The height rod of a desk telescope needs an end stop that works in both directions. The rod is 11.44 mm in diameter, with an M6 x 1 hole tapped 12 mm deep in its lower end. Take that end face as datum.

The stop travels inside a column with a 13 mm bore and enters it from below. At the lowest setting it lands on a flat plug 8 mm below the datum. At full height it meets a collar whose face has a 12.2 mm opening. 

Expect 45 N when it lands and a 30 N pull at the top. It must come off again for service and is out of sight indoors. 300 are made a year, one for each telescope.

Two diameters bracket the head: it must be larger than the collar's 12.2 mm opening and smaller than the 13 mm bore. At 12.7 mm it catches the collar by 0.25 mm all round and has 0.15 mm of clearance in the column, so it slides freely. Its 8 mm length brings it down on the plug.

Head and stud are one C360 brass turning. The M6 stud is 10 mm long, so it cannot bottom in the 12 mm hole. A 4.6 mm neck, 2 mm long, ends the thread and lets the head seat flat on the rod. The 30 N pull puts 30 / 16.6 = 1.8 MPa on that neck.

A round head inside a tube offers no grip for a spanner. A 3 mm cross hole takes a bar for tightening and removal while the rod is out of the column. The lower edge is rounded by 0.5 mm.

The model, in CadQuery:

```python
"""Rod foot."""

import cadquery as cq

FOOT_D, FOOT_L, STUD_D, STUD_NECK, STUD_L, STUD_RELIEF = 12.7, 8, 6, 4.6, 10, 2  # the rod's end stop
TOMMY_D = 3  # for the bar that tightens the foot

foot = (
    cq.Workplane("XZ")
    .polyline([
        (0, -FOOT_L),
        (FOOT_D / 2, -FOOT_L),
        (FOOT_D / 2, 0),
        (STUD_NECK / 2, 0),
        (STUD_NECK / 2, STUD_RELIEF),
        (STUD_D / 2, STUD_RELIEF),
        (STUD_D / 2, STUD_L - 0.7),
        (STUD_NECK / 2, STUD_L),
        (0, STUD_L),
    ])
    .close()
    .revolve(360, (0, 0), (0, 1))
    .faces("<Z").edges().fillet(0.5)
)

tommy_hole = (
    cq.Workplane("YZ", origin=(0, 0, -FOOT_L / 2))
    .circle(TOMMY_D / 2)
    .extrude(FOOT_D, both=True)
)

result = foot.cut(tommy_hole)
```
